- Front cover of a robot's wrist gear case. It holds the lip seal round the turning tool flange and carries no bearing load.
- Datum: flange axis on the gear case's front face; x to the right seen from the front, y up, heights forward.
- Gear case outline: x −58 to 64, y ±56, corners rounded 20. M5 threads at (50, ±42) and (−44, ±42). A 4 mm pin at (−30, 47) stands 5 high; a setting gauge of that size must enter there from the front.
- Bearing carrier: 99.96 diameter, up to 8.3. Ring, nut and screw heads on it reach 13.5.
- Tool flange: 65 diameter where the seal runs. Seal 65 × 80 × 7.
- The turning tool starts at 24.
- Grease inside, spatter and splash outside.
- Beside the bearing carrier the gear case's front is open out to x 58.5, from y −28 to 29. Liquid flange sealant closes the joint between case and cover.
- Quantity: 1,500 a year.

The seal must sit true to the flange, so the nose takes its centre from the bearing carrier. A 100 mm bore slips over it with 0.04 mm of play. The bore is 14 mm deep, which clears the nut by 0.5.

In front of it the 80 mm seal seat is open forward, so the seal presses in from outside. It stops against a lip 1 mm thick with a 76 mm bore. Seal, lip and bore add up to a thickness of 22 mm, and the turning tool passes 2 mm in front.

A sharp front edge on the seat would shave the seal's rubber jacket on the way in. So that edge has a lead-in 1 mm deep at 20° to the axis, 80.7 mm wide at its mouth; 6 mm of straight seat remain.

The outline continues the gear case, with a 2 mm chamfer at the front edge. The four M5 heads are sunk 6 mm. The pin's hole goes right through, so it clocks the cover and takes the gauge as well.

Nearly every face is flat or bored, so I mill it from 6061-T6 plate in two set-ups. A casting would need almost the same cuts.

CAD program (CadQuery, mm):

```python
"""Wrist nose, drawn in the wrist's own frame: X runs forward along the flange axis, and the gear case's front face lies at X = 72.
The brief's x and y are Y and Z here. S, L, U, R, B and T are the robot's axes, from the floor to the tool flange."""

import math
import cadquery as cq

HAND = 100  # B to the flange face
SLIP = 0.02  # play over a dowel, and of a bearing's ring that is set in retaining compound
M5_CLEAR, M5_SINK = 5.5, 10

B_INNER = -60
T_INNER = 66
WRIST_FRONT, NOSE_FRONT = 72, HAND - 6
WRIST_BOTTOM, WRIST_TOP = B_INNER + 2, T_INNER - 2
CARRIER = 100
FLANGE_SEAL = (65, 80, 7)
SEAL_LEAD = (1, 20)  # the cone in the mouth of the seal's seat: depth, and angle to the axis
NOSE_SCREWS = [(50, 42), (-44, 42), (-44, -42), (50, -42)]
SCREW_GRIP = 16
NOSE_DOWEL = (-30, 47)  # its hole in the nose is also T's zero hole
DOWEL_D = 4
NOSE_EDGE = 2
SEAT_EDGE = 0.5
NOSE_LENGTH = NOSE_FRONT - WRIST_FRONT

nose = (
    cq.Workplane("YZ", origin=(WRIST_FRONT, 0, 0))
    .center((WRIST_BOTTOM + WRIST_TOP) / 2, 0)
    .rect(WRIST_TOP - WRIST_BOTTOM, 112)
    .extrude(NOSE_LENGTH)
    .edges("|X")
    .fillet(20)
    .faces(">X")
    .edges()
    .chamfer(NOSE_EDGE)
)

# The bores for the carrier and the flange seal, as a section (x, r) to revolve about X
carrier_r, seal_r = CARRIER / 2, FLANGE_SEAL[1] / 2
lip_r = seal_r - 2
seal_x = NOSE_FRONT - FLANGE_SEAL[2]
lead, angle = SEAL_LEAD
seat = (
    cq.Workplane("XY")
    .polyline([
        (WRIST_FRONT, 0),
        (WRIST_FRONT, carrier_r + SEAT_EDGE),
        (WRIST_FRONT + SEAT_EDGE, carrier_r),
        (seal_x - 1, carrier_r),
        (seal_x - 1, lip_r),
        (seal_x, lip_r),
        (seal_x, seal_r),
        # Eases the seal's rubber jacket into its seat from the front.
        (NOSE_FRONT - lead, seal_r),
        (NOSE_FRONT, seal_r + lead * math.tan(math.radians(angle))),
        (NOSE_FRONT, 0),
    ])
    .close()
    .revolve(360, (0, 0, 0), (1, 0, 0))
)
nose = nose.cut(seat)

nose = (
    nose.faces(">X")
    .workplane(origin=(0, 0, 0))
    .pushPoints(NOSE_SCREWS)
    .cboreHole(M5_CLEAR, M5_SINK, NOSE_LENGTH - SCREW_GRIP)
    .faces(">X")
    .workplane(origin=(0, 0, 0))
    .pushPoints([NOSE_DOWEL])
    .hole(DOWEL_D + SLIP)
)

result = nose
```
